On a drone's hub, two M3 × 35 cap screws clamp a 3 mm plastic plate and a bearing housing down on a shelf. This part lies under the screw heads and spreads their force over the plate. Twenty a year.

Datum: the top of the plate, midway between the screws.
- Screws at Y ±11.5 mm, pointing down; heads 5.5 mm in diameter.
- Their threaded inserts lie 18.5 to 22.5 mm below the datum, and must be filled.
- A crossbar of the frame lies 30.25 mm below the datum. The screw tips must not touch it.
- The housing under the plate measures 22 mm in X and 32 mm in Y.
- Turning parts sweep past at X = −12.5 and +12.5 mm.
- Keep it light, as it flies.

The screw length decides the height. A 35 mm screw whose tip stops short of the crossbar needs at least 35 − 30.25 = 4.75 mm under its head. I make the cap 5.5 mm high, so the tip ends 0.75 mm clear, well past the insert.

The outline is 22 × 32 mm, the same as the housing below, so the clamping force goes straight down and the turning parts have 1.5 mm of room on each side.

A solid block would be needless weight. The underside is hollowed 3.5 mm deep, leaving a 2 mm roof, 2 mm walls and a web 7 mm wide along the line of the screws. The web stands under both 5.5 mm heads and takes their load in compression. Printed in PETG on its top face, the cap has its hollows upward and needs no support. The top edges have a 0.4 mm chamfer.

The part in CadQuery (millimetres):

```python
"""Block cap."""

import cadquery as cq

BLOCK_W = 22
BLOCK_D = 32
BLOCK_SCREW_Y = 11.5
CAP_H, CAP_WALL = 5.5, 2
M3_CLEAR = 3.4

# hollow underneath
hollow = (
    cq.Workplane("XY")
    .rect(BLOCK_W - 2 * CAP_WALL, BLOCK_D - 2 * CAP_WALL)
    .extrude(CAP_H - CAP_WALL)
    .cut(cq.Workplane("XY").rect(7, BLOCK_D).extrude(CAP_H))
)

cap = (
    cq.Workplane("XY")
    .box(BLOCK_W, BLOCK_D, CAP_H, centered=(True, True, False))
    .faces(">Z")
    .edges()
    .chamfer(0.4)
    .cut(hollow)
    .faces(">Z")
    .workplane(origin=(0, 0, 0))
    .pushPoints([(0, BLOCK_SCREW_Y), (0, -BLOCK_SCREW_Y)])
    .hole(M3_CLEAR)
)

result = cap
```
